Close off the side of a vibrating plate that smooths fresh concrete. Concrete must not creep in over the sole at its ends, and the two long ribs inside need something to be welded to. 300 a year.

In side view, from the trailing edge and the underside: the sole is flat, then curls up at the front in a nose of 50 mm outside radius, which ends 258 mm forward and 60 mm up. The ribs' rear faces are at 47 and 216 mm, and they rise to 80 mm. Sole and ribs end 747 mm from the middle; the plate may be 760 mm from middle to side.

A 0.5 kN shaker runs at 60 Hz. The underside slides on the concrete and must leave no groove.

The end follows the sole's outer curve exactly: flat below, a 50 mm radius at the nose, and 60 mm high where the nose stops. Anything standing below the sole would draw a groove in the floor.

It starts at the rear rib, 47 mm from the trailing edge, and runs to the nose. Both ribs then meet it and can be welded to it, which ties their ends together against the shaking. Behind the rear rib the sole stays a plain edge.

The piece is flat, so I laser-cut it from 3 mm S235 and weld it to the outside of the sole's edge. Its thickness brings that side to 750 mm from the middle. The top is level with the nose's lip; the ribs rise 20 mm above it, and there is no concrete to hold back up there.

CAD program (OpenSCAD, mm):

```openscad
// Plate end.

$fn = 192;

SHEET = 3;
SOLE_LONG = 258;
NOSE_R = 50;
NOSE_W = 60;
RIB_U = [47, 216];

// Points of an arc about c, from angle a0 to a1.
function arc(c, r, a0, a1) =
    let (n = ceil($fn * abs(a1 - a0) / 360))
    [for (i = [0 : n]) let (a = a0 + (a1 - a0) * i / n) c + r * [cos(a), sin(a)]];

corners = concat(
    [[RIB_U[0], 0]],
    arc([SOLE_LONG - NOSE_R, NOSE_R], NOSE_R, -90, 0),
    [[SOLE_LONG, NOSE_W], [RIB_U[0], NOSE_W]]
);

module sheet() {
    linear_extrude(height = SHEET)
        polygon(corners);
}

sheet();
```
